Below each rotor of a crop-spraying drone hangs a spray head of about 0.2 kg, which must give way when it brushes a plant and then hang straight again. Two plain tubes of 17 mm outside diameter have to be joined in line: the upper one stands 13.5 mm out of a flat plate, and the lower one begins 19.5 mm below that plate, with an electric lead running through both. A hose valve hangs alongside, its near side 24.5 mm from the axis; pesticide, sun and motor vibration act on the joint, and 1,600 a year are wanted.

A length of thick rubber hose does all of this in one piece: it bends any way, springs back and encloses the lead. EPDM stands sun and water-based sprays, and hose only needs cutting, so no mould is made.

The bore is 17 mm, the size of both tubes. With 5 mm of wall the outside is 27 mm, stiff enough to carry the head; its radius of 13.5 mm is well inside the valve's 24.5 mm and leaves 11 mm between them. The sleeve is 32.5 mm long. It butts against the plate and covers 13.5 mm of the upper tube and 13 mm of the lower, so each end has room for a 9 mm hose clip.

The 6 mm between the tubes' ends is where it bends. Whether the spinning disc below runs quietly on this joint has to be tested at full speed.

The part in OpenSCAD (millimetres):

```openscad
// Flex sleeve. Lets the lower tube (the stalk) give way when it touches the crop.
//
// z points up along the tubes' axis; the plate's underside is at z = -25.5.

$fn = 96;

MOUNT_TOP = 22;
STALK_PLATE = [44, 24, 3.5];
STALK_D = 17;
FLEX_D = 27;
FLEX_END = -58;

STALK_PLATE_Z = -MOUNT_TOP - STALK_PLATE[2];

module sleeve() {
    translate([0, 0, FLEX_END])
        linear_extrude(STALK_PLATE_Z - FLEX_END)
            difference() {
                circle(d = FLEX_D);
                circle(d = STALK_D);
            }
}

sleeve();
```
